Four of these hold a stepper motor together, 400,000 a year. Take the face under the head as the datum.

From there the screw passes 8 mm of aluminium front cap and 76 mm of steel sheets, give or take 0.25 mm, through 3.3 mm holes. At 84 mm it enters an M3 thread in the aluminium rear cap, 12.5 mm long. The head sits in a pocket 6.6 mm wide and 3 mm deep, and the bracket lies flat over that pocket. The caps are centred by other means, so the screws only clamp. The motor's 3 N m passes from stack to front cap by friction, about 28 mm from the axis. It's driven from the front by a power driver, and works in dry workshop air.

Friction has to carry 3 N m at 28 mm. With a coefficient of 0.15 that takes 3,000/(0.15 × 28) = 714 N, or about 180 N a screw. On an M3 thread's 5.03 mm² this is 36 MPa, so plain cold-heading steel, C10C, is enough.

A length of 90 mm puts 6 mm of screw into the rear cap, 5.5 mm of it with full thread. That is nearly two diameters, ample for this load in aluminium, and a slightly long stack takes little away from it. Screws of this length aren't stocked, but 400,000 a year pay for heading our own: two blows for the head, a rolled thread, then zinc against rust.

The pan head is 5.4 mm across and 2.3 mm high. It drops into the pocket with room at the sides and stays 0.7 mm below the bracket. Its cross recess has wings 0.9 mm wide and 1.4 mm deep. The tip is chamfered, so that it finds the thread at the far end of the stack.

CAD program (CadQuery, mm):

```python
"""Tie screw. M3 x 90, longer than stock screws, with a pan head and a cross recess."""

import cadquery as cq

TIE_D = 3
TIE_PITCH = 0.5
TIE_L = 90
HEAD_D, HEAD_H, HEAD_RIM = 5.4, 2.3, 0.9
CROSS_L, CROSS_W, CROSS_DEPTH = 3.4, 0.9, 1.4  # wings of even depth

r = TIE_D / 2
screw = (
    cq.Workplane("XZ")
    # The pan head from its bearing face over the dome into the cone of its recess, as (r, z)
    .moveTo(r, 0)
    .lineTo(HEAD_D / 2, 0)
    .lineTo(HEAD_D / 2, HEAD_RIM)
    .radiusArc((1.1, HEAD_H), -2.1)
    .lineTo(0.6, 0.5)
    .lineTo(0, 0.3)
    .lineTo(0, -TIE_L)
    .lineTo(r - 0.4, -TIE_L)
    .lineTo(r, TIE_PITCH - TIE_L)
    .close()
    .revolve(360, (0, 0, 0), (0, 1, 0))
)

wing = cq.Workplane("XY", origin=(0, 0, HEAD_H - CROSS_DEPTH)).box(
    CROSS_L, CROSS_W, CROSS_DEPTH, centered=(True, True, False)
)
cross = wing.union(wing.rotate((0, 0, 0), (0, 0, 1), 90))

result = screw.cut(cross)
```
